- Top plate of a tracked picking robot: closes the body and carries arm, mast and control box.
- Datum: in the top face, above the middle of the body frame, 440 behind the plate's front edge; x across, y rearward, mm.
- Body frame below, M5 threads: (±80, ±361), (±196, -280, -185, -90 and 0), (±264, 260).
- Arm column, M6: (45 ±64, 120 ±48), (45 ±48, 120 ±64). Tilting moment up to 150 N m.
- Mast, M6: x -252 and -168, y 85 and 315.
- Box posts, M5 threads in their ends: x -178.5 and 278.5, y -390 and -130; 100 N each.
- Control case, lying flat over x -164 to 287, y -378 to -142; M5 at x -140 and 240, y -362 and -162.
- Screen, M5: x 0 and 90, y 229 and 259.
- Camera and lamp, M4: (15 ±24, -420), (250 ±24, -422).
- Cable collars, 50 mm: (45, 120), (40, -185).
- Room: 650 x 1,000. Drips. Ten a year.

Nearly everything above the body screws into this plate, so the threads set its thickness. In 6 mm aluminium 6061 an M6 thread has six full turns. The column's 150 N m pulls hardest on a screw that lies in line with the arm, 80 mm from the column's axis: 150,000 x 80 / 25,600 = 469 N, which it carries easily. No nuts are needed underneath, where nobody could hold them once the body is closed.

The plate is laser-cut, drilled and tapped, 580 x 920 mm, and painted. It overhangs the frame to reach the box posts. The worst post is 138 mm from the nearest frame screw. If a strip only 150 mm wide carries its 100 N, the stress is 13,800 / 900 = 15 MPa.

The frame screws are countersunk, because the control case lies flat over several of them. The posts are screwed from below into their own ends, so their holes are plain, 5.5 mm. The two cable ways are cut at 50 mm for their collars.

CAD program (build123d, mm):

```python
"""Deck."""

from build123d import *

CLEAR = {3: 3.4, 4: 4.5, 5: 5.5, 6: 6.6, 8: 9, 10: 11}


def corners(x, y, at=(0, 0)):
    return [(at[0] + i * x, at[1] + j * y) for i in (-1, 1) for j in (-1, 1)]


DECK_T = 6
DECK_EDGE = [(-183, -440), (275, -440), (290, -425), (290, 400), (190, 480), (-190, 480), (-290, 400), (-290, -345)]
DECK_SCREWS = [(i * x, y) for i in (-1, 1) for x, y in ((80, -361), (196, -280), (196, -185), (196, -90), (196, 0), (264, 260), (80, 361))]
PORT_D = 50
LINE_CAMERA, LINE_CAMERA_SCREWS, LAMP_AT = (15, -420), [(-24, 0), (24, 0)], (250, -422)
SLIM, STOUT = 20, 30  # slotted profiles: slot 6 and slot 8
BOX_X = 50
BOX_W = 480
PANEL_T = 1.5
POST_YS = (-390, -130)
POST_XS = [BOX_X + i * (BOX_W / 2 - PANEL_T - SLIM / 2) for i in (-1, 1)]
PLATE_SCREWS = corners(190, 100, (BOX_X, -262))
CASE_PORT = (40, -185)
MONITOR_Y = 286
STAND_SCREWS = corners(45, 15, (0, -42))
MAST_X = -210
MAST_Y = 200
LEG_STEP = 230
BRACKET_HOLE = 27
J1_AT = (45, 120)
FOOT_SCREWS = corners(64, 48) + corners(48, 64)
ADD, CUT = Mode.ADD, Mode.SUBTRACT
UP = (Align.CENTER, Align.CENTER, Align.MIN)


def outline(points):
    """A polygon; a third number rounds that corner."""
    with BuildSketch() as sketch:
        Polygon(*[p[:2] for p in points], align=None)
        for x, y, r in (p for p in points if len(p) > 2 and p[2]):
            fillet(sketch.vertices().sort_by_distance((x, y, 0))[0], r)
    return sketch.face()


def rounded(points, r):
    return [(x, y, r) for x, y in points]


def slab(face, z0, z1, plane=Plane.XY, mode=ADD):
    extrude(plane.offset(z0) * face, amount=z1 - z0, dir=plane.z_dir, mode=mode)


def boss(d, z0, z1, spots=((0, 0),), plane=Plane.XY, mode=ADD):
    with Locations(*[plane.location * Pos(x, y, z0) for x, y in spots]):
        Cylinder(d / 2, z1 - z0, align=UP, mode=mode)


def drill(d, z0, z1, spots=((0, 0),), plane=Plane.XY):
    boss(d, z0, z1, spots, plane, CUT)


def sink(m, z0, z1, spots, plane=Plane.XY, deeper=0):
    """Holes for ISO 10642 screws, countersunk at z1."""
    drill(CLEAR[m], min(z0, z1), max(z0, z1), spots, plane)
    with Locations(*[plane.location * Pos(x, y, z1) * Rot(180 * (z1 > z0), 0, 0) for x, y in spots]):
        Cone(1.12 * m + deeper, CLEAR[m] / 2, 1.12 * m + deeper - CLEAR[m] / 2, align=UP, mode=CUT)


POST_SPOTS = [(x, y) for x in POST_XS for y in POST_YS]
LEG_YS = [MAST_Y + i * LEG_STEP / 2 for i in (-1, 1)]
MAST_FEET = [(MAST_X + i * (STOUT / 2 + BRACKET_HOLE), y) for i in (-1, 1) for y in LEG_YS]

with BuildPart() as part:
    slab(outline(rounded(DECK_EDGE, 8)), -DECK_T, 0)
    drill(PORT_D, -DECK_T, 0, [J1_AT, CASE_PORT])  # cable ways
    sink(5, -DECK_T, 0, DECK_SCREWS)
    drill(CLEAR[5], -DECK_T, 0, POST_SPOTS)
    drill(6, -DECK_T, 0, [(J1_AT[0] + x, J1_AT[1] + y) for x, y in FOOT_SCREWS])
    drill(6, -DECK_T, 0, MAST_FEET)
    drill(5, -DECK_T, 0, PLATE_SCREWS + [(J1_AT[0] + x, MONITOR_Y + y) for x, y in STAND_SCREWS])
    drill(4, -DECK_T, 0, [(at[0] + x, at[1] + y) for at in (LINE_CAMERA, LAMP_AT) for x, y in LINE_CAMERA_SCREWS])

result = part.part
```
